- Turned by a shoulder reducer, it moves a robot's forearm through a tie rod and carries two counterweights.
- Datum: shoulder axis at the robot's middle plane; x forward, y left.
- Reducer: output 280 mm across, face at y = 242, eighteen M16 screws on a 226 circle and an 8 mm dowel at x = 113. The turret's wall begins at y = 255; for mastering, an 8 mm pin passes through it at radius 245 and 195°.
- A bearing stub bolts on at y = 196, facing right: pilot 106, eight M12 on 156.
- Tie rod: eye 64 wide and 60 in radius, on a 60 mm pin at x = −460, y = 0. It pulls up to 116 kN, at 25° to the crank. At the other end of its swing the rod, 48 mm wide, lies 30° above the tail, between the counterweights.
- Counterweights: 265 kg together, one on each side of y = 0, centred near x = −790.
- The lower arm turns beside it and, within 200 mm of the shoulder axis, reaches out to y = 128.
- Stop: a 70 mm buffer at radius 266, reaching in to y = 193, is met at −139°.
- Workshop dust and spray; 150 a year.

Reducer and tie rod lie in different planes, so the crank must step 200 mm sideways past the lower arm. Ductile iron, sand-cast with a cored hub, makes that bent shape in one piece, and 150 a year carry the pattern.

The sideways step sets the web. At 25° the rod pulls 105 kN along the crank, well off the web's middle. Where the slanting part begins, about 74 mm thick and 180 high, that bends it with some 100 MPa. At the hub the web is 91 mm thick.

The hub is a 46 mm plate between reducer and stub, with a rim that reaches back to y = 135, 7 mm clear of the arm. The rod's pin sits in two ears, 72 mm apart. The left ear runs into the web, so a well 58 mm deep gives access to the pin's nut. The tail is milled to 54 mm, and a weight bolts to each side. A cast lug meets the buffer.

The model, in FreeCAD:

```python
"""Crank."""

import math
import FreeCAD as App
import Part
from FreeCAD import Vector

CRANK_LENGTH = 460
DRAFT, STOCK = 1.5, 3  # castings: degrees, and machining stock
METRIC = {3: (0.5, 3.4, 5.5, 6.5, 2.5), 4: (0.7, 4.5, 7, 8, 3), 5: (0.8, 5.5, 8.5, 10, 4), 6: (1, 6.6, 10, 11, 5), 8: (1.25, 9, 13, 15, 6),
          10: (1.5, 11, 16, 18, 8), 12: (1.75, 13.5, 18, 20, 10), 14: (2, 15.5, 21, 24, 12), 16: (2, 17.5, 24, 26, 14), 20: (2.5, 22, 30, 33, 17)}
DOWEL = (8, 20)
ZERO_PIN = 8


def ring(diameter, count, first=0):
    return [(diameter / 2 * math.cos(a), diameter / 2 * math.sin(a)) for a in (math.radians(first + 360 * k / count) for k in range(count))]


def polar(radius, angle):
    return radius * math.cos(math.radians(angle)), radius * math.sin(math.radians(angle))


def grid(width, height):
    return [(a * width / 2, b * height / 2) for a, b in ((1, 1), (-1, 1), (-1, -1), (1, -1))]


def between(screws):
    """The place on a screw circle's first axis, midway between two screws."""
    return round(math.hypot(*screws[0]), 1), 0


ZERO_3 = (245, 195)
CARRIER_2 = 280
HUB_Y = 250
OUTPUT_Y = 242
CARRIER_2_SCREWS = ring(226, 18, 10)
HUB_R = 200
CRANK_IN, CRANK_WEB, TAIL_Y, EAR_IN, EAR_OUT, EAR_R = 135, 196, 27, 36, 75, 58
WEB_IN, NUT_WELL = 155, 58  # the inner face of the web that reaches across from the hub to the tie rod; the lock nut's well in its flank
STUB_FLANGE, STUB_PILOT, STUB_SCREWS = 180, 106, ring(156, 8, 22.5)
WEIGHT_SCREWS = [(-690, -40), (-690, -115), (-880, 20), (-870, -130)]
WEIGHT_DOWEL = (20, 100)
WEIGHT_DOWELS = [(-790, 30), (-780, -115)]
ROD_SEAL = (60, 80, 7)
PIN_SEAT, PIN_FLANGE, PIN_SCREWS = 66, 98, ring(79, 4, 45)


def across(side, y, x=0, z=0):
    """The plane at y that looks to the left (side 1) or to the right (side -1)."""
    return App.Placement(Vector(x, y, z), App.Rotation(Vector(1, 0, 0), -90 * side))


def outline(corners):
    """A closed wire through corners (a, b), rounded where they are (a, b, radius)."""
    points, runs = [Vector(c[0], c[1], 0) for c in corners], []
    for k, (p, c) in enumerate(zip(points, corners)):
        if len(c) < 3:
            runs.append((p, None, p))
            continue
        back, on = (points[k - 1] - p).normalize(), (points[(k + 1) % len(points)] - p).normalize()
        half = back.getAngle(on) / 2
        leg = c[2] / math.tan(half)
        runs.append((p + back * leg, p + (back + on).normalize() * (c[2] / math.sin(half) - c[2]), p + on * leg))
    edges = []
    for run, following in zip(runs, runs[1:] + runs[:1]):
        if run[1] is not None:
            edges.append(Part.Arc(*run).toShape())
        edges.append(Part.LineSegment(run[2], following[0]).toShape())
    return Part.Wire(edges)


def inset(corners, distance):
    """The corners of an anticlockwise outline moved inwards, with concentric roundings."""
    points, moved = [Vector(c[0], c[1], 0) for c in corners], []
    for k, (p, c) in enumerate(zip(points, corners)):
        u, v = (p - points[k - 1]).normalize(), (points[(k + 1) % len(points)] - p).normalize()
        q = p + Vector(0, 0, 1).cross(u + v) * (distance / (1 + u.dot(v)))
        moved.append((q.x, q.y, *[r - math.copysign(distance, u.cross(v).z) for r in c[2:]]))
    return moved


def oblong(width, height, radius, at=(0, 0)):
    return outline([(at[0] + a, at[1] + b, radius) for a, b in grid(width, height)])


def disc(diameter):
    return Part.Wire([Part.makeCircle(diameter / 2)])


def prism(wire, plane, length):
    """The wire drawn on the plane and extruded."""
    return Part.Face(wire).extrude(Vector(0, 0, length)).transformed(plane.toMatrix())


def slab(corners, y0, y1, taper=0):
    """A side view (x, z) extruded from y0 to y1, with draft."""
    if not taper:
        return prism(outline(corners), across(-1, y0), y0 - y1)
    near = outline(corners)
    far = outline(inset(corners, abs(y1 - y0) * math.tan(math.radians(taper))))
    return Part.makeLoft([near.transformed(across(-1, y0).toMatrix()), far.transformed(across(-1, y1).toMatrix())], True, True)


def peg(y, diameter, length):
    return Part.makeCylinder(diameter / 2, length, Vector(0, y, 0), Vector(0, 1, 0))


def spun(corners, plane):
    """A half section (radius, height) revolved about the plane's normal."""
    section = Part.Face(outline(corners).rotated(Vector(0, 0, 0), Vector(1, 0, 0), 90))
    return section.revolve(Vector(0, 0, 0), Vector(0, 0, 1), 360).transformed(plane.toMatrix())


def flat(at, edge, over=STOCK):
    """A face milled down to the plane, inside an outline."""
    return prism(edge, at, over + 2)


def seat(at, d, depth, lead=1):
    """A bore with a 45 degree lead-in."""
    r = d / 2
    return spun([(0, 1), (0, -depth), (r, -depth), (r, -lead), (r + lead, 0), (r + lead, 1)], at)


def drilled(at, points, d, depth, thread=0, ream=False, over=0):
    """Drilled holes; tapped (at the thread's major diameter) to the depth of thread, or reamed."""
    drill = round(d - METRIC[d][0], 2) if thread else round(d - 0.3, 1) if ream else d
    r, core, top = d / 2, drill / 2, over + 1
    full = thread or depth - 0.5 * ream
    wall = [(core, -depth), (core, -full), (r, -full)] if core < r else [(r, -depth)]
    hole = spun([(0, top), (0, -depth - 0.6 * core), *wall, (r, top)], App.Placement())
    return [hole.transformed((at * App.Placement(Vector(a, b, 0), App.Rotation())).toMatrix()) for a, b in points]


def tapped(at, points, size, thread):
    return drilled(at, points, size, thread + 2 * METRIC[size][0], thread)


def clear(at, points, size, depth):
    return drilled(at, points, METRIC[size][1], depth + 1)


def dowel_seat(at, *points):
    return drilled(at, points, DOWEL[0], 12, ream=True)


def zero_hole(at, depth, point=(0, 0)):
    """A mastering hole."""
    return drilled(at, [point], ZERO_PIN, depth, ream=True, over=2)


def crank_skin():
    side_view = [(0, 190), (-290, 92, 200), (-CRANK_LENGTH - 20, EAR_R + 6, 200), (-600, 0, 60), (-905, 128, 30), (-975, 128, 12), (-915, -165, 30),
                 (-660, -150, 60), (-560, -EAR_R - 30, 100), (-400, -EAR_R - 16, 200), (0, -190)]
    plan = outline([(-100, HUB_Y - 4), (-285, HUB_Y - 4, 90), (-470, EAR_OUT + STOCK + 8, 30), (-525, EAR_OUT + STOCK + 8, 10), (-592, TAIL_Y + 2, 10), (-1000, TAIL_Y + 2),
                    (-1000, -TAIL_Y - 2), (-592, -TAIL_Y - 2, 10), (-530, -EAR_OUT - STOCK, 10), (-398, -EAR_OUT - STOCK, 10), (-398, EAR_IN + 6, 10),
                    (-280, WEB_IN, 100), (-100, WEB_IN)])
    skin = slab(side_view, 0, HUB_Y - 2, 1).fuse(slab(side_view, 0, -EAR_OUT - 10, 1))
    skin = skin.common(prism(plan, App.Placement(Vector(0, 0, -220), App.Rotation()), 440))
    skin = skin.cut(peg(CRANK_IN, 2 * HUB_R - 20, HUB_Y - CRANK_IN))
    hub = spun([(0, CRANK_WEB - STOCK), (HUB_R - 34, CRANK_WEB - STOCK, 22), (HUB_R - 22, CRANK_IN, 5), (HUB_R + 2, CRANK_IN, 8),
                (HUB_R - 1, HUB_Y + STOCK), (0, HUB_Y + STOCK)], across(1, 0))
    # The stop lug's flank that strikes is parallel to the ray at its angle; the other is a buttress.
    stop_lug = slab([(170, -80), (292, -14, 8), (292, 22, 6), (170, 22)], 200, HUB_Y - 6, DRAFT)
    stop_lug = stop_lug.rotated(Vector(0, 0, 0), Vector(0, -1, 0), -151.5)  # meets the left buffer with the forearm 31 degrees up
    return skin.fuse(hub).fuse(stop_lug).removeSplitter()


def crank_room():
    return [slab([(-380, -95), (-528, -95, 40), (-528, -10, 30), (-610, 20), (-610, 110), (-380, 110)], -EAR_IN, EAR_IN),
            peg(170, 100, 100)]


hub, web = across(1, HUB_Y), across(-1, CRANK_WEB)
right, left = across(-1, -EAR_OUT, -CRANK_LENGTH), across(1, EAR_OUT, -CRANK_LENGTH)
pin_seat = across(-1, -PIN_SEAT, -CRANK_LENGTH)  # the tie rod pin's flange is on the right
tail = oblong(390, 350, 11, (-795, 0))

faces_and_bores = [
    flat(hub, disc(2 * HUB_R + 6)),  # hub face
    seat(hub, CARRIER_2, HUB_Y - OUTPUT_Y),  # carrier seat
    flat(web, disc(STUB_FLANGE + 6)),  # stub face
    seat(web, STUB_PILOT, 12),  # stub pilot
    flat(right, disc(112)),  # ear face
    seat(right, PIN_FLANGE + 2, EAR_OUT - PIN_SEAT),  # pin flange recess
    seat(pin_seat, ROD_SEAL[0], PIN_SEAT + EAR_OUT + 1),  # pin bore
    flat(left, disc(84), NUT_WELL),  # lock nut face
    flat(across(-1, -TAIL_Y), tail, 2),  # weight faces
    flat(across(1, TAIL_Y), tail, 2),
]

holes = [
    *tapped(across(1, OUTPUT_Y), CARRIER_2_SCREWS, 16, 33),  # carrier screws
    *tapped(web, STUB_SCREWS, 12, 24),  # stub screws
    *tapped(pin_seat, PIN_SCREWS, 8, 16),  # pin screws
    *clear(across(-1, -TAIL_Y), WEIGHT_SCREWS, 20, 2 * TAIL_Y),  # weight screws
    *drilled(across(-1, -TAIL_Y), WEIGHT_DOWELS, WEIGHT_DOWEL[0], 2 * TAIL_Y + 3, ream=True),  # weight dowels
    *dowel_seat(across(1, OUTPUT_Y), between(CARRIER_2_SCREWS)),
    *zero_hole(across(1, HUB_Y - 4), 16, polar(ZERO_3[0], -ZERO_3[1])),
]

crank = crank_skin()
for tool in crank_room() + faces_and_bores:
    crank = crank.cut(tool)
crank = crank.cut(holes)

result = crank.removeSplitter()
Part.show(result)
```
